- Seals a DN100 knife-edge joint in an ultra-high-vacuum station. It is crushed once and replaced whenever the joint is opened.
- Datum: the joint's axis and mid-plane.
- Two stainless flanges face each other. Each has a recess of 120.6 mm diameter and a circular knife edge of 115.3 mm, its tip 0.65 mm below the flange face.
- Sixteen M8 bolts or studs draw the flanges together; the knives must bite before the faces can meet.
- The widest passage through the joint is 100 mm, and the seal must not narrow it.
- Vacuum of 1e-9 mbar inside, air outside, repeated bakes at 150 °C.
- New stations take 100 a year, and no tool may cost more than $2,000.

The seal has to be softer than the steel knives, give off almost no gas and stand the bake. Oxygen-free copper does all three. At 100 a year a laser cuts the rings from sheet, with no blanking die to pay for. Film protects both faces until the rims are deburred, because a scratch across the knife's circle would be a leak path.

The sheet is 2 mm thick. With the flange faces touching, the knife tips would be 1.3 mm apart, so the copper can be bitten by up to 0.35 mm on each side. At 1.3 mm or less the faces would meet before the knives had bitten.

The outside diameter is 120.45 mm, 0.15 mm under the recess. The ring drops in by hand and is centred, and the recess wall soon stops the copper as the knives push it outward. The 101.8 mm hole stays clear of the 100 mm passage and leaves 6.75 mm of copper inside the knife's circle.

The model, in OpenSCAD:

```openscad
// CF100 gasket. Its lower face is at z = 0, so the joint's mid-plane is at z = 1.

$fn = 360;

recess = 120.6;
gasket_bore = 101.8;
GASKET_T = 2;
GASKET_PLAY = 0.15;

eps = 0.01;

module ring(d, hole, length) {
    difference() {
        cylinder(d = d, h = length);
        translate([0, 0, -eps])
            cylinder(d = hole, h = length + 2 * eps);
    }
}

ring(recess - GASKET_PLAY, gasket_bore, GASKET_T);
```
